Spills on the roof of a bench pump could creep through the seam of its rear cover into the mains wiring. The seam needs a seal along the top and a short way down both sides.

- The plastic cover has a rebate 2 mm deep with a floor 2.1 mm wide, open toward the inside and clear for a seal 3 mm wide. The rebate lies 1.2 mm inside an outline 112 mm wide with 4 mm corners. It runs across the top and ends 24 mm below the top edge on each side.
- The opposing face is the painted rim of a metal housing, 2.5 mm wide. From 16.5 mm below the top edge, cover and rim step out by 1.5 mm on each side, while the rebate runs straight on.
- Four M3 screws pull cover and rim together until they touch, so the seal must close with little force.
- It must stay in the cover when that is taken off.
- Water, and wiping with 70% ethanol; no pressure.
- 10,000 a year.

With only four small screws and a plastic cover, a solid rubber seal would bow the edge. Soft foam closes easily, and a closed-cell EPDM doesn't soak up water or mind ethanol.

I make it 3 mm thick in the 2 mm rebate, so the outer 1.3 mm of its width, which lies on the rim along the top and most of each side, is squeezed by a third when the cover closes. That is enough to take up an uneven paint film.

The seal is a single U, 109.6 mm wide with legs reaching 22.8 mm down, cut from self-adhesive sheet with a steel-rule die. One piece has no joints at the upper corners, where water would collect. The band is 3 mm wide, so its inner 0.9 mm stands free of the rebate's floor, but the squeezed strip lies wholly on it. The lower ends are rounded by 1 mm. The adhesive holds it in the cover.

The part in FreeCAD (millimetres):

```python
"""Seam seal. It keeps spills and condensate on the roof out of the mains bay.

Y is the height above the bench, with the outline's top edge at 152; Z runs through the foam's thickness.
"""

import FreeCAD as App
import Part
from FreeCAD import Vector

HALF_W = 56
TOP_Z = 152
CORNER_R = 4
SEAM_SEAL = 3
SEAM_LAND = 1.2
SEAM_SEAL_Z = 128


def upright_edges(shape, y):
    """The edges along Z at the given y."""
    return [
        e for e in shape.Edges
        if abs(e.CenterOfMass.y - y) < 0.01 and abs(e.CenterOfMass.z - SEAM_SEAL / 2) < 0.01
    ]


def rounded_block(edge):
    """A block above the seal's lower ends, with its top corners rounded."""
    half_w = HALF_W - edge
    top = TOP_Z - edge
    block = Part.makeBox(2 * half_w, top - SEAM_SEAL_Z, SEAM_SEAL, Vector(-half_w, SEAM_SEAL_Z, 0))
    return block.makeFillet(max(CORNER_R - edge, 1.5), upright_edges(block, top))


def seam_band(inset, width):
    """A band along the top of the rear seam and down both sides."""
    return rounded_block(inset).cut(rounded_block(inset + width))


seal = seam_band(SEAM_LAND, SEAM_SEAL)
seal = seal.makeFillet(1, upright_edges(seal, SEAM_SEAL_Z))

result = seal
Part.show(result)
```
